In a ducted underwater thruster, one part must hold duct, motor pod and mounting pylon together while the water flows through it.

Datum: the propeller's axis and the duct's rear face; angles run from +x.

- Duct: 440 mm outside, 386 inside, with M6 threads 209 mm from the axis at 0, 83, 97, 180 and 270°.
- Pod: a 100 mm body that passes through from behind. Its 144 mm flange bears on our rear face, with four M8 screws on a 124 mm circle at 45° to x. They reach 18 mm past the flange.
- Pylon: an aluminium plate 15 mm thick, standing on our rear face along the 90° line, from 76 to 192 mm out. It is welded on.

Thrust is at most 3.6 kN along the axis, either way, with 95 N m of torque. Stay within 460 mm in diameter. Six are needed a year.

All thrust leaves through the pylon, so one arm works far harder than the others. At the pylon's inner end the lever is 76 mm: 3.6 kN × 76 mm = 274 N m.

A plain arm 14 mm wide and 20 thick would bear 293 MPa there. So this arm is a wedge, 68 mm wide near the hub and 28 at 200 mm out. At the pylon's inner end it is 63 mm wide and bears 65 MPa, which suits 6061-T6 softened by the weld.

Further out, the pylon's weld sets the width. Fillets of 5 mm on both sides of the 15 mm plate need 25 mm, and at the plate's outer end, 192 mm out, the arm still has 30. A wedge that narrowed to 14 mm at 170 mm out would have the 25 only to 147 mm out; from 170 it would be narrower than the plate itself.

The other three arms hold the duct, which gives up to half of the thrust when the vehicle stands still. Even 0.9 kN on one of them, 137 mm out from the hub, makes only 132 MPa, and 6061-T6 away from the weld yields at 240. They stay 14 mm wide, to leave the water its way. At the pylon the rim has two screws, at 83 and 97°, in a joined pad, so a driver passes on either side of the plate.

The part's outline is laser-cut from 20 mm plate. The screw holes are then drilled and the bore machined, since a laser cuts neither true enough through 20 mm. That thickness gives the pod's M8 threads their 18 mm. The hub's bore is 100.4 mm, which leaves the pod 0.2 mm of play all round.

CAD program (CadQuery, mm):

```python
"""Spider. z = 0 is its rear face, 20 mm behind the duct's rear face, and z runs toward the duct."""

import math
import cadquery as cq


def polar(r, angle):
    return r * math.cos(math.radians(angle)), r * math.sin(math.radians(angle))


def circle_of(count, d, start=0):
    return [polar(d / 2, start + k * 360 / count) for k in range(count)]


CLEAR = {3: 3.4, 4: 4.5, 5: 5.5, 6: 6.6, 8: 9, 10: 11, 12: 13.5, 16: 17.5}
DUCT_SCREWS = [polar(209, a) for a in (0, 83, 97, 180, 270)]
SPIDER_T = 20
POD_D = 100
POD_SCREWS = circle_of(4, 124, 45)


def holes(points, d, depth):
    return cq.Workplane("XY").pushPoints(points).circle(d / 2).extrude(depth)


hub = cq.Workplane("XY").circle(72).extrude(SPIDER_T)
arm = cq.Workplane("XY").rect(2 * DUCT_SCREWS[0][0], 14).extrude(SPIDER_T)
cross_arm = cq.Workplane("XY").rect(14, 2 * DUCT_SCREWS[0][0]).extrude(SPIDER_T)

# the pylon's strut carries the thrust, and has a ledge for the weld on both sides
strut = (
    cq.Workplane("XY")
    .polyline([(-34, 60), (34, 60), (14, 200), (-14, 200)])
    .close()
    .extrude(SPIDER_T)
)

arm_ends = holes([DUCT_SCREWS[0], *DUCT_SCREWS[3:]], 22, SPIDER_T)
strut_end = (
    cq.Workplane("XY")
    .center(0, DUCT_SCREWS[1][1])
    .slot2D(2 * DUCT_SCREWS[1][0] + 22, 22)
    .extrude(SPIDER_T)
)

spider = (
    hub.union(arm)
    .union(cross_arm)
    .union(strut)
    .union(arm_ends)
    .union(strut_end)
    .cut(cq.Workplane("XY").circle(POD_D / 2 + 0.2).extrude(SPIDER_T))
    .cut(holes(DUCT_SCREWS, CLEAR[6], SPIDER_T))
    .cut(holes(POD_SCREWS, 8, SPIDER_T))
)

result = spider
```
